- Holds the outer ring of a motor's front ball bearing in its seat.
- Datum: the bearing's rear face and the shaft axis.
- The bearing is 80 mm across. Its outer ring's face runs from about 70 to 78 mm diameter; inside that are the seal and the turning inner ring.
- The flange round the bearing ends 0.15 mm ahead of the datum. It has four M4 threads, 8 mm deep, on a 94 mm circle at 45°.
- The rotor turns 4.9 mm behind the datum, and covers the whole area.
- Load: 980 N toward the rotor. The ring must not lift from its seat.
- Inside a closed housing, warm and dry.
- 12,000 a year.

With only 4.9 mm between bearing and rotor, the screw heads have to be sunk. The plate is 3.42 mm thick, which takes a 9 mm countersink and leaves 1.2 mm of straight hole under it. About 1.5 mm stays free to the rotor.

It is S355, blanked with its bore in a compound die, then drilled and countersunk in a jig and zinc plated. The outline is an 84 mm square with 9 mm corners, so the metal reaches out only where the screws are. The 70 mm bore presses on the outer ring and clears the seal.

With the flange as the brief gives it, the bearing stands 0.15 mm proud. The screws spring the plate across that gap, which clamps the ring with an estimated 2 kN. That is twice the 980 N load, so a ring of full width stays seated. The bearing standard allows up to 0.12 mm less. That leaves 0.03 mm to spring and about 0.4 kN, so such a ring lifts: the clamp is 0.6 kN short of the load. The flange's designer is therefore asked to end the flange 0.22 ± 0.02 mm ahead of the datum, not 0.15 mm. The plate and its screws stay the same. The narrowest ring is then clamped with about 1.3 kN and a full one with 2.9 kN. If the flange ends only 0.20 mm ahead, the narrowest ring still gets 1.1 kN. The clamping force is still to be tested. Each screw takes 245 N of the load.

CAD program (CadQuery, mm):

```python
"""Bearing retainer."""

from math import cos, radians, sin
import cadquery as cq

CLEAR = {2.5: 2.9, 3: 3.4, 4: 4.5, 5: 5.5, 8: 9}
RETAINER, RETAINER_R, RETAINER_BORE, RETAINER_T, RETAINER_PCD = 84, 9, 70, 3.42, 94
RETAINER_SINK = 9


def polar(r, angle):
    return r * cos(radians(angle)), r * sin(radians(angle))


def square_of(d, angle):
    """Four places on a circle."""
    return [polar(d / 2, angle + 90 * k) for k in range(4)]


retainer = (
    cq.Workplane("XY")
    .rect(RETAINER, RETAINER)
    .extrude(RETAINER_T)
    .edges("|Z")
    .fillet(RETAINER_R)
    .faces(">Z")
    .workplane(origin=(0, 0, RETAINER_T))
    .hole(RETAINER_BORE)
    .pushPoints(square_of(RETAINER_PCD, 45))
    .cskHole(CLEAR[4], RETAINER_SINK, 90)
)

result = retainer
```
